At the back of a small delivery robot is a flat aluminium shelf, 3 mm thick. Whoever installs the robot will want to fix brackets there, with M4 screws and hand tools, at places not known today. This part gives them something to bolt to.

Datum: the middle of the part's seat on the shelf; x forward, y left.
- Two M4 clearance holes in the shelf at (0, ±80), screwed from below.
- Castor nuts with 16 mm washers at (±25.75, ±30.75).
- A switch nut, 16 mm across corners, at (40, −68), and a stop button with a 40 mm head at (45, 82). The head's top is 39 mm above the shelf and must stay easy to hit.
- The shelf is 247 mm wide here.
- Someone may lift the empty robot by this part: 60 N.
- Outdoors, dry; 20 a year.

Fixing points that nobody can name yet call for a slot, not holes. I use 20 x 20 mm T-slot profile in 6063-T6, sawn to 220 mm, with no other machining.

The bottom slot holds two M4 nuts over the shelf's holes, and the other three stay free along their length. The ends are left open, so nuts can also be slid in there; tumbling breaks the sawn edges.

At 20 mm wide it passes between the castor washers with almost 8 mm to spare on each side. At 20 mm high it leaves the stop button standing 19 mm above it. The length keeps the ends more than 11 mm inside the shelf's edges, so they don't catch on door frames.

Lifting the robot puts about 30 N on each screw, little for an M4 in a steel slot nut.

CAD program (CadQuery, mm):

```python
"""Tail bar, drawn standing on its right end.

The origin is the middle of that sawn end, not of the seat; z runs along the bar, which is the brief's y.
"""

import math
import cadquery as cq

PROFILE, PROFILE_R = 20, 1.5
SLOT_W, SLOT_LIP, SLOT_DEEP, SLOT_ROOM, SLOT_RIB, CORE_D = 5, 1.8, 6.3, 11.5, 1.8, 4.2
TAIL_BAR_L = 220


def profile_points():
    """The outline of the T-slot section, counter-clockwise, as (x, y, corner radius)."""
    face, lip, floor = PROFILE / 2, PROFILE / 2 - SLOT_LIP, PROFILE / 2 - SLOT_DEEP
    rib = SLOT_RIB / math.sqrt(2)
    wing = [(floor, floor - rib), (SLOT_ROOM / 2 + rib, SLOT_ROOM / 2), (lip, SLOT_ROOM / 2), (lip, SLOT_W / 2), (face, SLOT_W / 2)]
    points = [(x, -y, 0) for x, y in reversed(wing)] + [(x, y, 0) for x, y in wing] + [(face, face, PROFILE_R)]
    for _ in range(3):
        points += [(-y, x, r) for x, y, r in points[-11:]]
    return points


length = TAIL_BAR_L

bar = (
    cq.Workplane("XY")
    .polyline([(x, y) for x, y, _ in profile_points()])
    .close()
    .circle(CORE_D / 2)
    .extrude(length)
    .edges("|Z and (>X or <X) and (>Y or <Y)")
    .fillet(PROFILE_R)
)

result = bar
```
